Job: cover the tail of a small motorcycle-shaped flying toy and leave its switch deck free. Datum: floor z = 0, middle plane, x toward the tail from midway between the wheels.

The body's tail is faceted. Its sides stand 6.7 mm out at x = 30 and close in by 0.19 mm per mm toward the tail. Above a crease, which rises from x 30.7, z 54.4 to x 45, z 62, they lean in by 22°. Its top rises at 17.4° from x 31.4, z 59.3 to x 44.9, z 63.5, then falls at 44° to the tip. The seat ends at x = 29, and lower down, at z 47 to 49, the side panels end at x = 27.4.

The switch deck stands on that slope and must come through. It runs from 4.2 mm ahead of x = 35.8 to 8.4 mm behind it along the slope, and its half width falls from 3.8 to 1.8 mm. Midway along each side it has a lip, 0.65 mm wide over 4 mm and tapering out to 9 mm in all, with 0.90 mm free beneath it. The body's top falls by 1.5° toward each side; the lip's underside does not.

Only handling loads it. Mass matters, and no fastener may show. We need 200,000 a year.

The lips on the switch deck are the only hold on offer, so the cowl snaps under them. Its top has an opening 0.08 mm larger than the deck all round. The edge beside each lip is caught by 0.65 - 0.08 = 0.57 mm. A wall of 0.7 mm fits the 0.90 mm beneath the lip and leaves 0.20 mm of play in all.

It is injection moulded in PP, which bends at the narrow strips beside the opening without cracking. The cowl is a faceted shell, open at the front and below, so it drops over the tail from above. Its sides lean in by about 1.7° toward the top. That is enough draft to draw it upward with no slides. The front edge follows the end of the seat, and a small step marks the tip.

The model, in CadQuery:

```python
"""Tail cowl."""

import math
import cadquery as cq

LID = 0.7  # the cowl's wall, in PP
DRAFT = 1.5
GAP = 0.08  # between a cover and what it lies on
PAST = 1.0  # how far a half's forms run past the middle plane before they are trimmed
TAIL_SEAM, TAIL_CREASE, TAIL_FRONT = (27.9, 7.95, 47.2), (30.7, 7.2, 54.5), (31.4, 4.9, 60.1)
TAIL_TIP, TAIL_REAR, TAIL_LOW, TAIL_EDGE = (47.8, 3.7, 61.8), (45.1, 2.6, 64.4), (38, 5.8, 52.3), (46.6, 3.9, 63.0)
COWL_FRONT, COWL_STEP = [(27.4, 46), (29.2, 52.6), (29.75, 62)], (47.5, 62.9)
DECK_X = 35.8
DECK_ENDS = (-4.2, 8.4)
DECK_HALVES = (3.8, 1.8)


def at(x, out, z):
    return cq.Vector(x, -out, z)


def facet(a, b, c, outward):
    """The plane through three corners (x, out, z)."""
    a, b, c = at(*a), at(*b), at(*c)
    normal = (b - a).cross(c - a)
    return cq.Plane(a, b - a, normal if normal.dot(at(*outward)) > 0 else normal * -1)


def slope(a, b, outward, lean=DRAFT):
    """The plane on a line of the side view, with draft."""
    along = cq.Vector(b[0] - a[0], 0, b[1] - a[1])
    normal = cq.Vector(along.z, 0, -along.x).normalized()
    normal *= math.copysign(1, normal.dot(cq.Vector(outward[0], 0, outward[1])))
    return cq.Plane(at(a[0], 0, a[1]), along, normal + cq.Vector(0, -math.tan(math.radians(lean)), 0))


def gem(planes, inset=0.0):
    """A faceted form: all that lies behind the planes, whose normals point outward."""
    form = cq.Workplane("XY", origin=(-70, PAST - 30, -5)).box(140, 30, 100, centered=False)
    for plane in planes:
        form = form.cut(cq.Workplane(plane).workplane(offset=-inset).box(400, 400, 200, centered=(True, True, False)))
    return form


DECK_SLOPE = (TAIL_REAR[2] - TAIL_FRONT[2]) / (TAIL_REAR[0] - TAIL_FRONT[0])
DECK_FRAME = cq.Plane(
    cq.Vector(DECK_X, 0, TAIL_FRONT[2] + (DECK_X - TAIL_FRONT[0]) * DECK_SLOPE),
    cq.Vector(1, 0, DECK_SLOPE),
    cq.Vector(-DECK_SLOPE, 0, 1),
)
RIGHT_OF_MIDDLE = cq.Workplane("XY", origin=(-80, 0, -10)).box(160, 30, 110, centered=False)


def tail_planes():
    flat = lambda corner: (corner[0], corner[2])
    return [
        facet(TAIL_SEAM, TAIL_CREASE, TAIL_TIP, (0, 1, 0)),
        facet(TAIL_CREASE, TAIL_EDGE, TAIL_FRONT, (0, 1, 1)),
        slope(flat(TAIL_FRONT), flat(TAIL_REAR), (0, 1)),
        slope(flat(TAIL_REAR), flat(TAIL_TIP), (1, 1), 6),
    ]


def tail_underside():
    """Two planes through the cowl's lower edge, running level across."""
    return [facet(a, b, (a[0], 0, a[2]), (1, 0, -1)) for a, b in ((TAIL_SEAM, TAIL_LOW), (TAIL_LOW, TAIL_TIP))]


def deck(grow, reach):
    """The switch deck's outline, reaching as far below its frame as above."""
    (x0, x1), (y0, y1) = DECK_ENDS, DECK_HALVES
    return (
        cq.Workplane(DECK_FRAME)
        .polyline([(x0, -y0), (x1, -y1), (x1, y1), (x0, y0)])
        .close()
        .offset2D(grow, "intersection")
        .extrude(reach, both=True)
    )


def cowl_room():
    return gem(tail_planes(), LID)


step = [
    slope((TAIL_TIP[0], TAIL_TIP[2]), COWL_STEP, (1, 0), 6),
    cq.Plane.XY(origin=(0, 0, COWL_STEP[1])),
    slope((44, 50), (44, 70), (-1, 0)),
]
front = cq.Workplane("XZ", origin=(0, 2, 0)).polyline([*COWL_FRONT, (20, 62), (20, 46)]).close().extrude(27)

cowl = (
    gem(tail_planes() + tail_underside() + [slope((26, 40), (26, 60), (-1, 0))])
    .union(gem(tail_planes()[:2] + tail_underside() + step))
    .cut(cowl_room())
    .cut(front)
    .cut(deck(GAP, 2))
    .cut(RIGHT_OF_MIDDLE)
)

result = cowl.union(cowl.mirror("XZ"))
```
